- Plugs the fixed half of a cable swivel that floats by a pool robot, and separates its dry room from the water.
- Datum: the housing's mouth; minus is into the housing.
- Housing bore: radius 17.7 at -1.5, narrowing 0.6 degrees inward. O-ring 35 x 2 sits between -1.5 and -4.3, radius 19.3, with a 20 degree lead-in from the mouth.
- Housing key: a lug 3 mm wide on the mouth's rim, from radius 20.3 to 22.7, 1.6 mm high.
- Slip ring: ABS capsule, 22 x 28 mm, front face at -8, must be held fast.
- Rotating spigot: 12 mm, enters from outside to just short of the capsule; needs a 12 x 22 x 7 lip seal and a bearing.
- Rotating flange faces it at +2.3.
- A collar, fixed to the housing, closes round both flanges at radius 23.5.
- Rotation slow, under 0.1 N m; IP68 at 3 m.
- 20,000 a year.

One round part holds three things on one axis: capsule, bearing and seal. I mould it in ABS so that the ABS capsule can be glued into its 11 mm deep collar. In front of it a 12.1 mm bore, 3 mm long, guides the spigot, and the lip seal presses into a seat that opens at +2, on the wet side.

Outside, a skirt reaches to -11.5 and presses into the housing by 0.03 mm on the radius. The O-ring goes onto this plug first. A shoulder behind it fills the housing's lead-in and pushes the ring past it into its seat, so the ring can't be pinched at the edge. The 2 mm flange stops on the mouth, leaves 0.3 mm to the rotating flange, and has a notch for the key, so that the seal's friction can't turn the holder.

The part in build123d (millimetres):

```python
"""Slip ring holder. Carries the slip ring on its dry side and the lip seal on its wet side, with the spigot's bearing between them. z points out of the housing, whose mouth lies at z = 98.7."""

import math
from build123d import *

DRAFT = 1
FINE_DRAFT = 0.6
PLAY = 0.3  # between mouldings
ROOT_R = 0.6
GATE_ROOM = 0.7  # over what a gate leaves standing
SEAL_D = 22
SEAL_W = 7
SWIVEL_JOINT = 103
PLUG_T, SPIGOT_D, SWIVEL_KEY = 2, 12, 3
SWIVEL_MOUTH = SWIVEL_JOINT - 2 * PLUG_T - PLAY
SWIVEL_SEAL_Z = SWIVEL_MOUTH + PLUG_T - SEAL_W
SLIP_RING_D = 22
SLIP_RING_TO = SWIVEL_SEAL_Z - 3
SWIVEL_RING = (35, 2)
RING_LEAD = 1.5
SWIVEL_SHOULDER = SWIVEL_MOUTH - RING_LEAD


def slope(degrees):
    return math.tan(math.radians(degrees))


def oblong(length, width, radius=0, u=0, v=0):
    return [(u + a * length / 2, v + b * width / 2, radius) for a, b in ((-1, -1), (1, -1), (1, 1), (-1, 1))]


def inset(outline, by):
    """The outline with all its sides moved inward."""
    corners = [Vector(*p[:2]) for p in outline]
    turn = math.copysign(1, sum(a.cross(b).Z for a, b in zip(corners, corners[1:] + corners[:1])))
    moved = []
    for k, p in enumerate(outline):
        come, go = (corners[k] - corners[k - 1]).normalized(), (corners[(k + 1) % len(corners)] - corners[k]).normalized()
        shift = Vector(-come.Y - go.Y, come.X + go.X) * (turn * by / (1 + come.dot(go)))
        radius = p[2] if len(p) > 2 else 0
        moved.append((p[0] + shift.X, p[1] + shift.Y, radius and max(radius - math.copysign(1, come.cross(go).Z * turn) * by, 0.4)))
    return moved


def border(outline, plane=Plane.XY, height=lambda v: 0):
    """The wire of an outline, with its corners rounded."""
    corners, rounds, edges = [Vector(*p[:2]) for p in outline], [], []
    for k, p in enumerate(outline):
        here, radius = corners[k], p[2] if len(p) > 2 else 0
        back, on = (corners[k - 1] - here).normalized(), (corners[(k + 1) % len(corners)] - here).normalized()
        half = math.acos(max(back.dot(on), -1)) / 2
        reach = radius / math.tan(half)
        points = [here + back * reach, here + (back + on).normalized() * (radius / math.sin(half) - radius), here + on * reach] if radius else [here]
        rounds.append([plane.from_local_coords((q.X, q.Y, height(q.Y))) for q in points])
    for points, following in zip(rounds, rounds[1:] + rounds[:1]):
        edges += [Edge.make_three_point_arc(*points)] if len(points) == 3 else []
        edges.append(Edge.make_line(points[-1], following[0]))
    return Wire(edges)


def sketch(outline, plane=Plane.XY):
    return Face(border(outline, plane))


def stack(plane, *levels):
    """A faceted body through (height, outline) levels."""
    return Solid.make_loft([border(outline, plane.offset(height)) for height, outline in levels], ruled=True)


def prism(outline, start, end, draft=0, plane=Plane.XY):
    """An extrusion from start to end that narrows toward its end by the draft."""
    if not draft:
        return Solid.extrude(sketch(outline, plane.offset(start)), plane.z_dir * (end - start))
    return stack(plane, (start, outline), (end, inset(outline, abs(end - start) * slope(draft))))


SWIVEL_BORE = 17.7
SWIVEL_FLANGE = 22.8
SWIVEL_GATE_X = SWIVEL_FLANGE - GATE_ROOM


def swivel_bore(z):
    return SWIVEL_BORE - (SWIVEL_SHOULDER - z) * slope(FINE_DRAFT)


def ring_shoulder(bore, cord, mouth, way):
    """Corners (r, z) of the plug's shoulder that shuts the O-ring's seat in the housing, from the plug to its flange."""
    r, shoulder = bore + 0.78 * cord - 0.1, mouth + way * RING_LEAD
    return [(bore + 0.03, shoulder, 0.2), (r, shoulder), (r + 0.05, mouth, ROOT_R)]


def swivel_key(face, way, play=0):
    """A lug on the end of the housing or the rotor, in a notch of the flange that lies there."""
    return prism(oblong(2.4 + 2 * play, SWIVEL_KEY + 2 * play, u=1.3 - SWIVEL_FLANGE), face - way * 0.5, face + way * (PLUG_T - 0.4 + 3 * play), DRAFT)


def gate_flat(start, end):
    return prism(oblong(6, 20, u=SWIVEL_GATE_X + 3), start, end, -FINE_DRAFT)


r, seat, bearing = SLIP_RING_D / 2, SEAL_D / 2 - 0.05, SPIGOT_D / 2 + 0.05
top, neck, foot = SWIVEL_MOUTH + PLUG_T, SLIP_RING_TO - 11, SWIVEL_SHOULDER - 10
with BuildPart() as holder:
    revolve(sketch([(r + 0.15, neck), (r + 1.8, neck), (r + 2.15, SWIVEL_MOUTH, 1), (SWIVEL_BORE - 2, SWIVEL_MOUTH, 1), (SWIVEL_BORE - 1.8, foot), (swivel_bore(foot) - 0.5, foot),
                    (swivel_bore(foot + RING_LEAD) + 0.03, foot + RING_LEAD, 1), *ring_shoulder(SWIVEL_BORE, SWIVEL_RING[1], SWIVEL_MOUTH, -1), (SWIVEL_FLANGE, SWIVEL_MOUTH), (SWIVEL_FLANGE, top),
                    (seat + 0.5, top), (seat + 0.03, top - 0.6), (seat - 0.04, SWIVEL_SEAL_Z, ROOT_R), (bearing, SWIVEL_SEAL_Z), (bearing, SLIP_RING_TO), (r + 0.03, SLIP_RING_TO, ROOT_R)], Plane.XZ), Axis.Z)
    add([swivel_key(SWIVEL_MOUTH, 1, 0.2), gate_flat(SWIVEL_MOUTH, top)], mode=Mode.SUBTRACT)

result = holder.part
```
